The top of a 10 kg transformer needs an enclosure. Datum: centre of the core's top face, x along the unit, z up.

- Core: 125 x 150 mm, near 90 °C. Its sides must stay open to the air.
- Coil: rises to z = 24.4 over 74.6 x 98.7 mm, and needs air through the top.
- Two terminal carriers offer ledges facing down at z = 31.2, on wings 2.5 mm thick there, at x = ±62. Their outer faces are at y = ±56.2, cut back 2 mm below the ledge. Hold on to these: people lift by this part.
- A separate cover fills each end beyond x = ±46.5, about 108 mm wide there and widening outward. It latches under an edge at z = 42, and a blade must reach two of its latches.
- A 7 x 15 mm label on top.
- Room: 170 mm wide, 80 mm above the core. Must not feed a flame. 20,000 a year.

Heat picks the material: beside a 90 °C core, PC V0 keeps its shape where cheaper ABS would soften. Walls are 2 mm, with 1° of draft.

The side walls stop at the core's top, where ribs inside them stand on it, so the iron below stays bare. Only the ends carry on down, as 15 mm skirts. Twenty slots in the roof let the coil's warm air out.

Four square barbs catch 1.4 mm under the carriers' ledges. Each hangs on an arm 2.4 mm thick and takes about 24 N when the unit is lifted, 24 / (2.5 x 1.4) = 7 MPa on the ledge. A lift test should confirm the hold. They sit inside the end openings, so they can be reached only once the covers are off.

Those openings also let the mould reach the barbs from above, so a straight pull is enough. A rim under the roof holds the covers' latches, with two small blade slots at each end. The label lies in a shallow recess.

The model, in CadQuery:

```python
"""Hood."""

import math
import cadquery as cq

CORE_W = 150
LEG = CORE_W / 6
WINDOW = CORE_W / 2
CORE_X = WINDOW / 2 + LEG
WALL, DRAFT, RIB_DRAFT, PLAY = 2, 1, 0.5, 0.25
HOOD_X, HOOD_Y, SKIRT, CROWN = 85, 76.5, 15, 61.5
LEAN = math.tan(math.radians(DRAFT))
BOW_R, CROWN_R, CORNER_R, EDGE_R = 290, 300, 7.5, 2.5
NOTCH_X = CORE_X + 0.5
REST_X, RIB_Y, RIB_T = 30, 71, 1  # ribs that stand on the core
BAY_X, BAY_Y, BAY_FLARE, BAY_R = 46.5, 54, 7, 2  # opening for a cover: inner edge, half width, angle of its sides, corner
RIM_T, RIM_Z, JAMB_Y = 1.5, 42, 51.5  # jambs behind the cover, and a rim under the roof
PITCH = 18.5
POLES = [k * PITCH for k in range(-2, 3)]
VENT_X, VENT_L, VENT_W, VENT_PAIR = 31, 20.5, 3.2, 7
PRY_AT, PRY_L, PRY_W = (POLES[1], POLES[4]), 3, 2.2  # a blade in these slots frees the covers' latches
TAG_AT = (-10.5, 5.5)
TAG_RECESS = (10, 25, 0.8)
SILL = 9  # top of the wall under a cover
CATCH, CATCH_T, CATCH_PLAY = (1.4, 14, 7), 2.4, 0.15  # reach, width and height of a barb; its arm's thickness
CATCH_X, CATCH_Z = 62, 31
LATCH = (1, 10, 5)
LATCH_AT = POLES[:2] + POLES[3:]
ARM_W = 11
BLADE_GAP = 3
COVER_SKIRT = RIM_Z - CATCH_PLAY - LATCH[2]


def block(x0, x1, y0, y1, z0, z1, draft=0.0):
    """A rib or pad with these sizes at z0, drafted towards z1."""
    x, y, height = (x0 + x1) / 2, (y0 + y1) / 2, z1 - z0
    length, width = abs(x1 - x0), abs(y1 - y0)
    if draft < 0:  # drawn at its wide top, and extruded down to keep the corners sharp
        growth = 2 * height * math.tan(math.radians(-draft))
        top = cq.Plane(origin=(x, y, z1), xDir=(1, 0, 0), normal=(0, 0, -1))
        return cq.Workplane(top).rect(length + growth, width + growth).extrude(height, taper=-draft)
    return cq.Workplane("XY", origin=(x, y, z0)).rect(length, width).extrude(height, taper=draft)


def both_ends(part):
    """The part, and the same part turned to the hood's other end."""
    return part.union(part.rotate((0, 0, 0), (0, 0, 1), 180))


def front(y, z, inset=0.0):
    """X of the hood's bowed end."""
    return HOOD_X - BOW_R + math.sqrt((BOW_R - inset - (z + SKIRT) * LEAN) ** 2 - y**2)


def hood_body(inset=0.0):
    """The form that hood and covers share: bowed ends under a crowned top."""
    y = HOOD_Y - inset
    x = front(y, -SKIRT, inset)
    plan = (
        cq.Sketch()
        .arc((x, -y), (HOOD_X - inset, 0), (x, y))
        .segment((-x, y))
        .arc((-HOOD_X + inset, 0), (-x, -y))
        .close()
        .assemble()
        .vertices()
        .fillet(CORNER_R - inset)
    )
    crown = (
        cq.Workplane("YZ", origin=(-HOOD_X - 1, 0, CROWN - CROWN_R))
        .circle(CROWN_R - inset)
        .extrude(2 * (HOOD_X + 1))
    )
    return (
        cq.Workplane("XY", origin=(0, 0, -SKIRT))
        .placeSketch(plan)
        .extrude(SKIRT + CROWN + 2, taper=DRAFT)
        .intersect(crown)
        .faces(">Z")
        .edges()
        .fillet(max(EDGE_R - inset, 0.5))
    )


def bay_edge(x, z, inset=0.0):
    """X of the opening's inner edge at height z, and its half width at x."""
    return BAY_X + (CROWN - z) * LEAN + inset, BAY_Y + z * LEAN - inset + (x - BAY_X) * math.tan(math.radians(BAY_FLARE))


def bay(inset=0.0, z0=0.0):
    """The room of a terminal cover, open upward and to the front."""
    side = [(x, bay_edge(x, z0, inset)[1]) for x in (bay_edge(0, z0, inset)[0], HOOD_X + 10)]
    points = [(x, -y) for x, y in side] + side[::-1]
    plan = cq.Sketch().polygon([*points, points[0]]).vertices("<X").fillet(max(BAY_R - inset, 1))
    return cq.Workplane("XY", origin=(0, 0, z0)).placeSketch(plan).extrude(CROWN + 2 - z0, taper=-DRAFT)


def barb(catch, width, height):
    """A catch on a wall at x = 0. Its square holding face lies at z = 0, its lead-in below."""
    return (
        cq.Workplane("XZ", origin=(0, width / 2, 0))
        .polyline([(-1, 0), (-1, -height), (-0.2, -height), (catch + PLAY, -0.8), (catch + PLAY, 0)])
        .close()
        .extrude(width)
    )


def channel(catch, width, height):
    """A shallow channel that leaves a barb's holding face open upward."""
    return block(-0.1, catch + 2 * PLAY, -width / 2 - PLAY, width / 2 + PLAY, 0, height, -RIB_DRAFT)


def at_catches(part):
    """The part at the places of the hood's barbs, under the sides of its rim."""
    places = [
        cq.Location((CATCH_X, side * bay_edge(CATCH_X, CATCH_Z)[1], CATCH_Z), (0, 0, 1), side * (BAY_FLARE - 90))
        for side in (1, -1)
    ]
    return cq.Workplane("XY").newObject([part.val().moved(place) for place in places])


def rim_cuts():
    """Under each small slot a gap lets a blade through to the latch; the other latches meet ramps and need no tool"""
    x = bay_edge(0, RIM_Z)[0]
    ramps = both_ends(
        cq.Workplane("XZ", origin=(0, ARM_W / 2 + 1, 0))
        .polyline([(x - LATCH[0], RIM_Z), (x + PLAY, RIM_Z), (x + PLAY, RIM_Z + 2 * LATCH[2])])
        .close()
        .extrude(ARM_W + 2)
    )
    gap = block(-x - PLAY, x + PLAY, -BLADE_GAP / 2, BLADE_GAP / 2, RIM_Z, CROWN + 2, RIB_DRAFT)
    cuts = cq.Workplane("XY")
    for y in LATCH_AT:
        cuts = cuts.union((gap if y in PRY_AT else ramps).translate((0, y, 0)))
    return cuts


def vents():
    """Vent slots, and the small slots beside the covers."""
    return (
        cq.Workplane("XY", origin=(0, 0, CROWN - 3 * WALL))
        .pushPoints([(end * VENT_X, y + side * VENT_PAIR / 2) for end in (1, -1) for y in POLES for side in (1, -1)])
        .slot2D(VENT_L - 0.2, VENT_W - 0.2)
        .pushPoints([(end * (BAY_X - RIM_T - PRY_L / 2), y) for end in (1, -1) for y in PRY_AT])
        .slot2D(PRY_L, PRY_W)
        .extrude(8, taper=-DRAFT)
    )


def rebate():
    """What the hood leaves free for a cover, in front of the jambs and above them."""
    return [bay(0, SILL).cut(hood_body(WALL + PLAY)), bay(0, COVER_SKIRT - PLAY)]


def tag_seat():
    return cq.Location((0, 0, CROWN - CROWN_R), (1, 0, 0), -math.degrees(TAG_AT[1] / CROWN_R)) * cq.Location(
        (TAG_AT[0], 0, CROWN_R - TAG_RECESS[2])
    )


hood = cq.Workplane("XY")
for x, z in ((REST_X, 0), (NOTCH_X + RIB_T / 2, -SKIRT)):  # ribs on the core's top, and beside its ends
    rib = block(x - RIB_T / 2, x + RIB_T / 2, RIB_Y, HOOD_Y, z, CROWN, -RIB_DRAFT)
    hood = hood.union(both_ends(rib)).union(both_ends(rib.mirror("XZ")))

jambs = (
    bay(-RIM_T, SILL)
    .cut(hood_body(WALL + PLAY + RIM_T))
    .cut(block(0, 2 * HOOD_X, -JAMB_Y, JAMB_Y, SILL, CROWN + 2, -DRAFT))
)
arm = block(-CATCH_T, 0, -CATCH[1] / 2, CATCH[1] / 2, -CATCH[2], CROWN - CATCH_Z, -RIB_DRAFT).union(barb(*CATCH))
rim = bay(-RIM_T, RIM_Z).union(jambs).union(at_catches(arm))

hood = (
    hood.union(both_ends(rim))
    .cut(rim_cuts())
    .intersect(hood_body(WALL / 2))
    .union(hood_body().cut(hood_body(WALL)))
    .cut(block(-NOTCH_X, NOTCH_X, -2 * HOOD_Y, 2 * HOOD_Y, -SKIRT, 0, RIB_DRAFT))
)
for room in [*rebate(), at_catches(channel(*CATCH[:2], RIM_Z - CATCH_Z))]:
    hood = hood.cut(both_ends(room))
hood = hood.cut(vents())

tag = cq.Workplane("XY").box(*TAG_RECESS[:2], 1, centered=(True, True, False)).edges("|Z").fillet(0.5)
hood = hood.cut(tag.val().moved(tag_seat()))

result = hood
```
